One side of the camera head is open so that the tilt servo can be fitted and wired. Please close it.

Datum is the middle of the open side's lower edge. The face is flat, 60 mm wide and 118 mm high, with 6 mm radii at its two upper corners. The opening is 50 mm wide and runs from 19 to 107 mm in height. There are M3 threads at ±22 mm, at heights of 8 and 112.5 mm.

Nothing inside touches the cover and it carries no load, but it has to keep rain out on top of a mast, and a technician takes it off now and then. One per robot, 30 robots a year.

With a flat face and no load, a flat plate is enough. It is cut by laser from 5052-H32 and needs no further machining.

It covers the whole face and repeats its two rounded corners, so no edge overhangs to catch a branch. The narrowest land is the 5 mm at each side of the opening. A smaller plate would give part of that away, and a bead of sealant needs it.

The screws are 104.5 mm apart in height. The plate is 3 mm thick so that it stays flat on the sealant between them and does not bow when they are tightened or when it is pried off. The holes are 3.4 mm, enough for M3 without any fitting.

The part in CadQuery (millimetres):

```python
"""Head cover.

The origin lies 17 below the brief's datum, the middle of the open side's lower edge. y points up, and z out from the face.
"""

import cadquery as cq

HEAD_COVER_SCREWS = [(x, z) for x in (-22, 22) for z in (25, 129.5)]
CLEAR = {3: 3.4, 4: 4.5, 5: 5.5, 6: 6.6, 8: 9, 10: 10.5}

cover = (
    cq.Workplane("XY")
    .box(60, 118, 3, centered=(True, False, False))
    .translate((0, 17, 0))
    .edges("|Z and >Y")
    .fillet(6)
)
screws = cq.Workplane("XY").pushPoints(HEAD_COVER_SCREWS).circle(CLEAR[3] / 2).extrude(3)

result = cover.cut(screws)
```
